Dirty air enters a robot vacuum's dust bin through a port in the bin's front door. The joint must seal each time the bin is slid home. Datum: centre of the port, 100 × 15.5 mm.

1. On the door the seal sits in a flat recess, 112.6 × 28.1 mm, centred on the port.
2. The bin meets a flat wall squarely. The air duct's mouth in it is 104 mm wide and reaches 9.5 mm below the datum and 9.8 mm above it.
3. With the bin home, 2.1 mm remain between recess and wall. For the first 3 mm round the duct's mouth the wall is a soft silicone flange, which lies 0.1 mm deeper below the mouth and stands 0.1 mm proud above it.
4. Pressing the seal together may take 15 N at most, as the bin's latch has to hold it.
5. It stays on the door for years, in dust, at suction of a few kilopascals.
6. 300,000 a year.

A low closing force over a long outline calls for soft foam rather than a rubber lip. The frame is 3 mm thick when free. The 2.1 mm gap squeezes it by 30%, and the flange round the duct by 27% below the mouth and 33% above it, so it touches everywhere with something left for tolerance.

The border is 6 mm wide. Its inner edge follows the port, and its outside, 112 × 27.5 mm, drops into the recess. Since the duct's mouth is larger than the port, about 4 mm of the width actually seals. That contact covers 112 × 27.5 − 104 × 19.3 = 1,070 mm². Foam that gives 10 kPa at this squeeze pushes back with 11 N, within the limit.

It is a flat shape of one thickness, so a steel-rule die cuts it from sheet. The corners are rounded, and it is bonded to the door.

The model, in CadQuery:

```python
"""Inlet gasket, with y upward. The port's centre lies at x = 0, y = 42.75; the face at z = 3 is bonded to the door."""

import cadquery as cq

PORT = (-50, 50, 35, 50.5)
SEAL_T = 3

INLET_GASKET = (PORT, 6, SEAL_T)


def block(x0, x1, y0, y1, r, thickness):
    """A plate from z = 0 with its upright edges rounded."""
    return (
        cq.Workplane("XY")
        .box(x1 - x0, y1 - y0, thickness, centered=(True, True, False))
        .edges("|Z")
        .fillet(r)
        .translate(((x0 + x1) / 2, (y0 + y1) / 2, 0))
    )


def foam_frame(opening, width, thickness):
    x0, x1, y0, y1 = opening
    widened = block(x0 - width, x1 + width, y0 - width, y1 + width, 3, thickness)
    return widened.cut(block(*opening, 2, thickness))


def make_inlet_gasket():
    return foam_frame(*INLET_GASKET)


result = make_inlet_gasket()
```
